We need the 400 mm round mounting plate on which navigation units are tested: 30 kg, turning at up to 800 deg/s. Fixtures use M8 threads in eight rows at 45°, at radii 90, 115, 140 and 165, and two more at radius 185, in the row opposite the lock catch and in one next to it.

It stands on a flange of 150 mm diameter with a 107.9 mm spigot, 4 high, eight through-tapped M8 threads at radius 65, on the same 45° lines as the rows, and a 6 mm dowel at the same radius, midway between two of them. Keep the mounting face within 40 mm of that seat, because height adds tilting moment. Two opposite receptacles near the rim, each with a 35 mm flange and 27 mm body, get their leads from the centre, underneath, where a clip with one M4 screw holds each lead at radius 122. A lock catch with two M4 screws at radii 127.5 and 152.5 hangs below one row. Fixed housings stand 210 mm from the axis. Operators change fixtures daily; 30 plates a year.

Bare threads and a bare ground face in daily use call for stainless, here 304 plate, cut by plasma, milled and ground on both faces. At 30 a year that needs no pattern.

The plate is 35 mm thick. Eight pockets from below, 25 mm deep, leave a 10 mm skin and take out about 16 kg of 35. Between them a 16 mm rib runs under each row, so the M8 threads can be 16 mm deep. The ribs also give the catch's screws their depth.

The receptacles sit at radius 176, midway between ribs, where their bodies reach through the skin into a pocket. A 10 mm slot leads the wires there from the centre. The fixing screws' heads are sunk 9 mm, below the face. Two fine rings, at radii 102 and 152, help to centre a fixture. The rim clears the housings by 10 mm.

The part in FreeCAD (millimetres):

```python
"""Platter. z runs up the spin axis from the tilt axis: the seat on the flange lies at z = 75, the mounting face at z = 110."""

import math
import FreeCAD as App
import Part
from FreeCAD import Vector

PITCH = {3: 0.5, 4: 0.7, 5: 0.8, 6: 1.0, 8: 1.25, 10: 1.5, 16: 2.0}
CORE = {3: 2.5, 4: 3.3, 5: 4.2, 6: 5.0, 8: 6.8, 10: 8.5, 16: 14.0}
CLEARANCE = {3: 3.4, 4: 4.5, 5: 5.5, 6: 6.6, 8: 9.0, 10: 11.0}
COUNTERBORE = {3: 6.5, 4: 8.0, 5: 9.5, 6: 11.0, 8: 14.5, 10: 18.0}


def pos(x, y, z):
    return App.Placement(Vector(x, y, z), App.Rotation())


def turn(angle):
    return App.Placement(Vector(0, 0, 0), App.Rotation(Vector(0, 0, 1), angle))


def up(z):
    return pos(0, 0, z)


HERE = App.Placement()
FLIP = App.Placement(Vector(0, 0, 0), App.Rotation(Vector(1, 0, 0), 180))


class Screws:
    """A set of screws across one joint face, whose +z points to their heads."""

    def __init__(self, m, length, grip, face, places, sunk=0):
        self.m = m
        self.length = length
        self.grip = grip  # from the joint face up to the head's seat
        self.face = face
        self.places = places
        self.sunk = sunk  # depth of the counterbore
        self.tapped = length - grip + 2 * PITCH[m]
        self.drilled = self.tapped + 2 * PITCH[m]

    def spots(self, frame=HERE):
        return [frame * self.face * pos(x, y, 0) for x, y in self.places]


class Dowels:
    """Dowel pins that stand half in each piece at a joint face."""

    def __init__(self, d, length, face, places):
        self.d = d
        self.face = face
        self.places = places
        self.reamed = length / 2 + 0.5

    def spots(self):
        return [self.face * pos(x, y, 0) for x, y in self.places]


def polar(radius, angle):
    return radius * math.cos(math.radians(angle)), radius * math.sin(math.radians(angle))


def circle(radius, count, start=0):
    return [polar(radius, start + k * 360 / count) for k in range(count)]


def corners(x, y):
    return [(i * x, j * y) for i, j in ((1, 1), (-1, 1), (-1, -1), (1, -1))]


LEAD_IN = 0.5
SOCKET_T = 2.5
SOCKET_HOLE = 28.5
SOCKET_PITCH = 27
SOCKET_SCREWS = Screws(3, 8, SOCKET_T, HERE, corners(SOCKET_PITCH / 2, SOCKET_PITCH / 2))
LEAD_CLIP = 5
CLIP_LEGS = 2.6
CLIP_WASHER = (4.3, 9, 0.8)
CLIP_SCREW = Screws(4, 8, CLIP_LEGS + CLIP_WASHER[2], HERE, [(LEAD_CLIP / 2 + 8, 0)])
FRAME_Y = 120
PLATTER_D, PLATTER_FROM, PLATTER_FACE, PLATTER_EDGE = 400, 75, 110, 1
PLATTER_SKIN, PLATTER_RIM, PLATTER_RIB, PLATTER_HUB_D, POCKET_R, LEAD_SLOT = 10, 8, 16, 164, 11, 10
ROWS, ROW_RADII, EXTRA_RADIUS, EXTRA_ROWS = 8, (90, 115, 140, 165), 185, (270, 315)
MARK_RADII, MARK_DEEP = (102, 152), 0.3  # the rings by which a payload is centred
PLATTER_SOCKETS = [turn(a) * pos(176, 0, PLATTER_FACE) for a in (22.5, 202.5)]
PLATTER_CLIPS = [turn(a) * pos(122, 0, PLATTER_FACE - PLATTER_SKIN) * FLIP * turn(90) for a in (22.5, 202.5)]
BACKING_SPIGOT_D = 108
PAYLOAD_HOLES = Screws(8, 13.5, 0, up(PLATTER_FACE), [p for r in ROW_RADII for p in circle(r, ROWS)] + [polar(EXTRA_RADIUS, a) for a in EXTRA_ROWS])  # M8, 16 deep
PLATTER_SCREWS = Screws(8, 35, 26, up(PLATTER_FROM), circle(65, ROWS), sunk=9)
PLATTER_DOWEL = Dowels(6, 12, up(PLATTER_FROM), [polar(65, 112.5)])
PIN_Z = 20
SPIN_CATCH_IN_PLATTER = turn(90) * pos(FRAME_Y + PIN_Z, 0, PLATTER_FROM) * FLIP
SPIN_CATCH_SCREWS = Screws(4, 25, 15.5, HERE, [(-12.5, 0), (12.5, 0)], sunk=4.5)


def revolved(*points):
    """A round piece from the corners (diameter, z) of its half section."""
    spots = [Vector(d / 2, 0, z) for d, z in points]
    half = Part.Face(Part.makePolygon(spots + spots[:1]))
    solid = half.revolve(Vector(0, 0, 0), Vector(0, 0, 1), 360)
    if solid.Volume < 0:
        solid.reverse()
    return solid


def bore(spots, *steps, point=False):
    """The tools for a stepped hole at each spot. steps: (diameter, from, to), from the top down; point: it ends in the drill's cone."""
    wall = [p for d, top, bottom in steps for p in ((d, top), (d, bottom))]
    tool = revolved((0, wall[0][1]), *wall, (0, wall[-1][1] - point * 0.18 * wall[-1][0]))
    return [tool.transformed(spot.toMatrix()) for spot in spots]


def tap(screws, *frames):
    spots = [spot for frame in frames or [HERE] for spot in screws.spots(frame)]
    return bore(spots, (screws.m, 0, -screws.tapped), (CORE[screws.m], -screws.tapped, -screws.drilled), point=True)


def clear(screws):
    """Clearance holes with their counterbores."""
    return bore(screws.spots(), (COUNTERBORE[screws.m], screws.grip + screws.sunk, screws.grip), (CLEARANCE[screws.m], screws.grip, 0))


def ream(dowels):
    """The dowels' holes in the piece above the joint face."""
    spots = [spot * FLIP for spot in dowels.spots()]
    return bore(spots, (dowels.d, 0, -dowels.reamed), (dowels.d - 0.2, -dowels.reamed, -dowels.reamed - 0.6), point=True)


deep = PLATTER_FACE - PLATTER_SKIN - PLATTER_FROM


def platter_pocket():
    """One of the pockets between the ribs under the platter."""
    base = Vector(0, 0, PLATTER_FROM)
    ring = Part.makeCylinder(PLATTER_D / 2 - PLATTER_RIM, deep, base).cut(Part.makeCylinder(PLATTER_HUB_D / 2, deep, base))
    apex = base + Vector(*polar(PLATTER_RIB / 2 / math.sin(math.pi / ROWS), 180 / ROWS), 0)
    wedge = Part.Face(Part.makePolygon([apex, apex + Vector(PLATTER_D, 0, 0), apex + Vector(*polar(PLATTER_D, 360 / ROWS), 0), apex]))
    pocket = ring.common(wedge.extrude(Vector(0, 0, deep))).Solids[0]
    upright = [e for e in pocket.Edges if abs(e.Length - deep) < 1e-5]
    return pocket.makeFillet(POCKET_R, upright)


platter = revolved(
    (0, PLATTER_FACE),
    (PLATTER_D - 2 * PLATTER_EDGE, PLATTER_FACE),
    (PLATTER_D, PLATTER_FACE - PLATTER_EDGE),
    (PLATTER_D, PLATTER_FROM + PLATTER_EDGE),
    (PLATTER_D - 2 * PLATTER_EDGE, PLATTER_FROM),
    (BACKING_SPIGOT_D + 2 * LEAD_IN, PLATTER_FROM),
    (BACKING_SPIGOT_D, PLATTER_FROM + LEAD_IN),
    (BACKING_SPIGOT_D, PLATTER_FROM + deep),
    (0, PLATTER_FROM + deep),
)
platter = platter.transformed(turn(180 / ROWS).toMatrix())  # the seam falls in the leads' slot

pocket = platter_pocket()
platter = platter.cut([pocket.transformed(turn(k * 360 / ROWS).toMatrix()) for k in range(ROWS)])
slot_length = PLATTER_HUB_D + 2 * LEAD_SLOT
slot = Part.makeBox(slot_length, LEAD_SLOT, deep, Vector(-slot_length / 2, -LEAD_SLOT / 2, PLATTER_FROM))
platter = platter.cut(slot.transformed(turn(180 / ROWS).toMatrix()))  # the leads' way to the connectors
platter = platter.removeSplitter()

for radius in MARK_RADII:
    platter = platter.cut(revolved((2 * (radius - MARK_DEEP), PLATTER_FACE), (2 * radius, PLATTER_FACE - MARK_DEEP), (2 * (radius + MARK_DEEP), PLATTER_FACE)))
platter = platter.cut(tap(PAYLOAD_HOLES))
platter = platter.cut(clear(PLATTER_SCREWS))
platter = platter.cut(ream(PLATTER_DOWEL))
platter = platter.cut(bore(PLATTER_SOCKETS, (SOCKET_HOLE, 0, -PLATTER_SKIN)))
platter = platter.cut(tap(SOCKET_SCREWS, *PLATTER_SOCKETS))
platter = platter.cut(tap(CLIP_SCREW, *PLATTER_CLIPS))
platter = platter.cut(tap(SPIN_CATCH_SCREWS, SPIN_CATCH_IN_PLATTER))

result = platter
Part.show(result)
```
